Design the seal between a capacitor's lid and its can. It keeps glycol electrolyte in for years at 85 °C and sees up to 10 bar once, in a fault.

Take the lid's flat step as zero height. The can's bore round it is 34 mm. The lid's upright wall inside it is 28 mm across. The part is dropped in from above, and then the can's rim is curled over it with about 800 N. The closed curl has a half-round hollow of 1 mm radius, centred 16 mm from the axis, with its crown at 2.0 mm. The curl's cut edge ends at 1.0 mm height, between 14.5 and 15 mm from the axis.

We build 200,000 capacitors a year, with one in each.

EPDM suits hot glycol, and at 60 Shore A it can be squeezed by the available 800 N. The ring is compression-moulded.

It is 33.8 mm outside, so it drops into the 34 mm bore without being stretched or pinched. The section is 2 mm wide and 2.5 mm high. Closed to 2.0 mm under the crown, it is squeezed by 20%.

Its top is a full round of 1 mm radius, which beds into the curl's hollow. The foot is flat on the lid's step, with 0.25 mm edge radii. Rubber keeps its volume, so the squeezed ring needs somewhere to go: there is 0.9 mm between its inside and the lid's wall.

The mould parts halfway up the section, which keeps the flash line off the foot and the round top, the two faces that seal.

The part in OpenSCAD (millimetres):

```openscad
// Seal ring. As moulded: it drops into the can's mouth. The curl bears on its round top and spreads it to the cover's step.

$fn = 96;

CAN_D = 35;
CAN_L = 80;
WALL = 0.5;
BORE_R = CAN_D / 2 - WALL;
RING_Z = 77.5;
RING_W = 2;
RING_PLAY = 0.1;
RING_EDGE_R = 0.25;
SQUEEZE = 0.2;  // 60 Shore A
RING_H = (CAN_L - WALL - RING_Z) / (1 - SQUEEZE);

module section() {
    translate([BORE_R - RING_PLAY - RING_W / 2, 0])
        hull() {
            translate([0, RING_H - RING_W / 2])
                circle(r = RING_W / 2);
            for (side = [-1, 1])
                translate([side * (RING_W / 2 - RING_EDGE_R), RING_EDGE_R])
                    circle(r = RING_EDGE_R);
        }
}

rotate_extrude()
    section();
```
